- Protect a laser sensor that guards the floor space round a therapy robot. It stands on the deck, where feet pass.
- Datum: the sensor's axis on the deck's surface.
- Sensor: a foot 54 mm across and 8 mm high, then a 34 mm body, 32 mm high in all. It scans through a band 12 to 26 mm above the deck.
- View needed: 110°, centred straight ahead.
- The sensor is already bolted in when the hood is fitted. The arm hangs low over the deck, so the hood has to come from the front.
- Height limit, for the arm sweeps overhead: 50 mm ahead of the sensor, and 42.5 mm from 12 mm behind its axis to the rear, where the heads of the arm's cover screws pass.
- Must lift off by hand for cleaning the sensor's window.
- Two per machine, 20 a year.

Kicks come from the side and above, and light must get out in front. So this is a small roof with two side walls and a back wall, its whole front open. PA12, printed, 3 mm thick, takes a knock without cracking.

It is 140 mm wide, 42 mm high in front and 36 mm at the back. The side walls end 40 mm ahead of the sensor and 67 mm to each side on their inner faces, which leaves about 118° of view.

A notch in the back, 58 mm wide and 33 mm high, passes over the 54 mm foot and the 32 mm height. The hood therefore slides on from the front with the sensor in place. The back slopes, and the roof falls 6 mm toward it.

A 1.5 mm foot runs round the inside of the walls. It gives hook tape an area to hold on the deck, so the hood pulls off without tools.

The arm's sweep and the tape set the height. Closed hook-and-loop tape is about 3 mm thick, so the hood stands 45 mm high in front, 41.1 mm at 12 mm behind the sensor's axis and 39 mm at the back, 5, 1.4 and 3.5 mm under the sweep. A hood 48 mm high in front, with the same fall of the roof, would stand 1, 4.6 and 2.5 mm into it. Over the sensor's body the roof's underside is at least 34.5 mm above the hood's foot, so it clears the 32 mm height by 2.5 mm even without tape. The notch reaches up to the roof, which spans its 58 mm alone.

CAD program (FreeCAD, mm):

```python
"""Sensor hood."""

import FreeCAD as App
import Part
from FreeCAD import Vector

WALL = 3
SENSOR_HOOD = (80, 140, 42)  # its tape lifts it by 3, and the arm sweeps close overhead


def between(x=(-3000, 3000), y=(-3000, 3000), z=(-3000, 3000)):
    """A block between these limits."""
    (x0, x1), (y0, y1), (z0, z1) = sorted(x), sorted(y), sorted(z)
    return Part.makeBox(x1 - x0, y1 - y0, z1 - z0, Vector(x0, y0, z0))


deep, wide, high = SENSOR_HOOD


def body(less):
    """The hood's full block, with its faces moved in by less and its open front moved out."""
    y = less - wide / 2
    top = Vector(less - deep / 2, y, high - 6 - less)
    points = [
        Vector(less - deep / 2 - 14, y, 0),
        Vector(deep / 2 + less, y, 0),
        Vector(deep / 2 + less, y, high - less),
        top,
    ]
    block = Part.Face(Part.makePolygon(points + points[:1])).extrude(Vector(0, -2 * y, 0))
    middle = Vector(top.x, 0, top.z)
    return block.makeFillet(8 - less, [e for e in block.Edges if e.CenterOfMass.distanceToPoint(middle) < 0.01])


hood = body(0).cut(body(WALL))

# its foot, which sits on the deck
foot = Part.makeBox(deep + 12, wide - 2, 1.5, Vector(-7 - (deep + 12) / 2, -(wide - 2) / 2, 0))
opening = Part.makeBox(deep + 16, wide - 26, 1.5, Vector(10 - (deep + 16) / 2, -(wide - 26) / 2, 0))
opening = opening.makeFillet(20, [e for e in opening.Edges if e.BoundBox.ZLength > 1])
hood = hood.fuse(foot.cut(opening)).removeSplitter()

hood = hood.cut(between((-deep, 0), (-29, 29), (0, 33)))  # a notch by which it slides over the sensor

result = hood.removeSplitter()
Part.show(result)
```
